- Job: hold down the cover plate at the closed end of a robot joint and press its gasket evenly.
- Datum: the housing's rim face, z = 0, on the joint's axis. The rim runs from Ø97 to Ø115 mm.
- The housing has four M2.5 threads, 6 mm deep, on Ø104, 90° apart.
- The plastic cover plate has a brim of Ø111.3, whose top must end at z = 3, and a crown of Ø92.5 that rises to z = 5. Its four Ø2.9 holes match the threads.
- Under the brim lies a foam gasket, 1.5 mm thick when free. It must be squeezed to 1 mm, however hard the screws are turned.
- The outside is touched by people and should have no sharp edge.
- Indoor use, dust and splashes, IP54.
- 3,000 a year.

The gasket needs a fixed squeeze, so the ring must land on metal. A skirt 1.5 mm wide and 3 mm high stands on the housing's rim. It leaves 1 mm for the gasket and 2 mm for the brim.

The skirt alone would not keep that squeeze however hard the screws are turned. They pull 4 mm inside it, so the ring would tilt: at 0.2 N m, or some 400 N a screw, its eye would sink about 0.2 mm and press the brim, which would leave the gasket about 0.8 mm instead of 1 mm, and less with more torque. So a post of Ø4.2 stands round each screw, 3 mm high like the skirt and faced in the same cut. The pull goes straight down through it into the housing: 400 N shortens a post by about 0.002 mm, and it bears four times that before it yields.

The posts pass through plate and gasket, whose designer I ask to open the plate's four holes from Ø2.9 to Ø4.7 and the gasket's to Ø4.2; the ring can't seat without that. The plate then clears each post by 0.25 mm all round, and 1.4 mm of foam is left between post and the rim's bore.

I turn the ring from 6061 tube, mill its underside clear round the posts and paint it. The skirt's Ø112 bore clears the brim by 0.35 mm all round, and the Ø93 eye clears the crown by 0.25 mm. The top is flush with the crown at 5 mm.

The web over the brim is 2 mm thick. Four countersinks of Ø5.6 sink the M2.5 heads into it and still leave 0.65 mm of straight hole above the posts. The outer edge is rounded to 2.5 mm for people's hands. That rounding begins 0.2 mm outside the countersinks, so a radius of 3 mm would cut into them.

CAD program (OpenSCAD, mm):

```openscad
// Large cap ring.

$fn = 96;

CLEAR = 2.9;
SUNK_HEAD = 2.24;
barrel_d = 115;
cap_t = 5;
cap_eye = 93;
cap_round = 2.5;
cap_pcd = 104;
cap_m = 2.5;
cap_wall = 2;
cap_skirt = 1.5;
CAP_N = 4;
GASKET_GAP = 1;
POST_WALL = 0.65;  // of the post round each cap screw, which takes the screw's pull down to the housing's rim

under = GASKET_GAP + cap_wall;
inside = barrel_d - 2 * cap_skirt;
sink = SUNK_HEAD * cap_m;  // diameter of a countersink
above = 0.2;
eps = 0.01;

module cap_places() {
    for (k = [0 : CAP_N - 1])
        rotate([0, 0, 45 + k * 360 / CAP_N])
            translate([cap_pcd / 2, 0, 0])
                children();
}

module cap_ring_profile() {
    polygon(concat(
        [
            [cap_eye / 2, cap_t],
            [cap_eye / 2, under],
            [inside / 2, under],
            [inside / 2, 0],
            [barrel_d / 2, 0]
        ],
        [for (a = [0 : 5 : 90]) [
            barrel_d / 2 - cap_round + cap_round * cos(a),
            cap_t - cap_round + cap_round * sin(a)
        ]]
    ));
}

// its screws are tightened to 0.2 N m (M2.5) or 0.1 (M2)
module cap_screw_hole() {
    translate([0, 0, -eps])
        cylinder(d = CLEAR, h = cap_t + above + eps);
    translate([0, 0, cap_t - (sink - CLEAR) / 2])
        cylinder(r1 = CLEAR / 2, r2 = sink / 2 + above, h = (sink - CLEAR) / 2 + above);
}

difference() {
    union() {
        rotate_extrude($fn = 360)
            cap_ring_profile();
        cap_places()  // posts, as high as the skirt
            cylinder(r = CLEAR / 2 + POST_WALL, h = under + eps);
    }
    cap_places()
        cap_screw_hole();
}
```
